A rotary mower throws stones and cuttings outward. This part walls off the rear half of the cutter's circle, to protect people and the machine behind it. One per mower, 300 a year.

Datum: the cutter's axis and the underside of the deck plate.
- Deck plate: 4 mm steel, its rim at least 418 mm from the axis. The wall hangs from it.
- Blades: their tips reach 402 mm from the axis when they swing out of line. Their undersides run 86 mm below the deck.
- The front half of the wall has an inner radius of 412 mm and ends on the cross-diameter. The two halves must join flush inside.
- Tracks run 430 mm from the axis on both sides.
- Wet grass, grit and blows from stones at up to 96 m/s.
- Our tumbler takes nothing over 300 mm long.

What's needed is a plain, closed half ring that takes dents without cracking. Mild steel S235, 4 mm thick, does that and welds easily to a deck of the same thickness. It is laser cut as a strip about 1.3 m long and rolled.

The inner radius is 412 mm, flush with the front half and 10 mm clear of the blades at their widest swing. The outside comes to 416 mm, which leaves at least 2 mm of deck rim for the weld and 14 mm to the tracks. A wall 90 mm deep covers the blades' undersides by 4 mm.

The ring stops 0.1 degree short of the diameter at each end, 0.7 mm, so that it can't foul the other half before welding. The strip is too long to tumble, so the lower edge, which hands can reach, is dressed with a 0.3 mm break.

CAD program (OpenSCAD, mm):

```openscad
// Rear skirt.

$fn = 720;

EDGE_BREAK = 0.3;  // on the open cut edges of plates that are too long for the tumbler
DECK_Z = 180;
DECK_T = 4;
DECK_LOW = DECK_Z - DECK_T;
SKIRT_R = 412;
SKIRT_T = 4;
SKIRT_LOW = 86;
SKIRT_SEAM = 0.1;  // the seam's gap in degrees

SKIRT_H = DECK_LOW - SKIRT_LOW;
SKIRT_ANGLE = 90 - SKIRT_SEAM;  // to each side of +x

eps = 0.1;

// The sheet's section, with its lower edges broken
module skirt_section(t) {
    polygon([
        [SKIRT_R, 0],
        [SKIRT_R, -SKIRT_H + EDGE_BREAK],
        [SKIRT_R + EDGE_BREAK, -SKIRT_H],
        [SKIRT_R + t - EDGE_BREAK, -SKIRT_H],
        [SKIRT_R + t, -SKIRT_H + EDGE_BREAK],
        [SKIRT_R + t, 0]
    ]);
}

// Half the ring about +x, hanging from z = 0
module skirt_blank(t) {
    rotate([0, 0, -SKIRT_ANGLE])
        rotate_extrude(angle = 2 * SKIRT_ANGLE)
            skirt_section(t);
}

// Breaks the lower edge of the end face at +y
module end_edge_break(t) {
    rotate([0, 0, SKIRT_ANGLE])
        translate([SKIRT_R - eps, 0, -SKIRT_H])
            rotate([90, 0, 90])
                linear_extrude(t + 2 * eps)
                    polygon([
                        [-EDGE_BREAK - eps, -eps],
                        [eps, -eps],
                        [eps, EDGE_BREAK + eps]
                    ]);
}

difference() {
    skirt_blank(SKIRT_T);
    for (side = [0, 1])
        mirror([0, side, 0])
            end_edge_break(SKIRT_T);
}
```
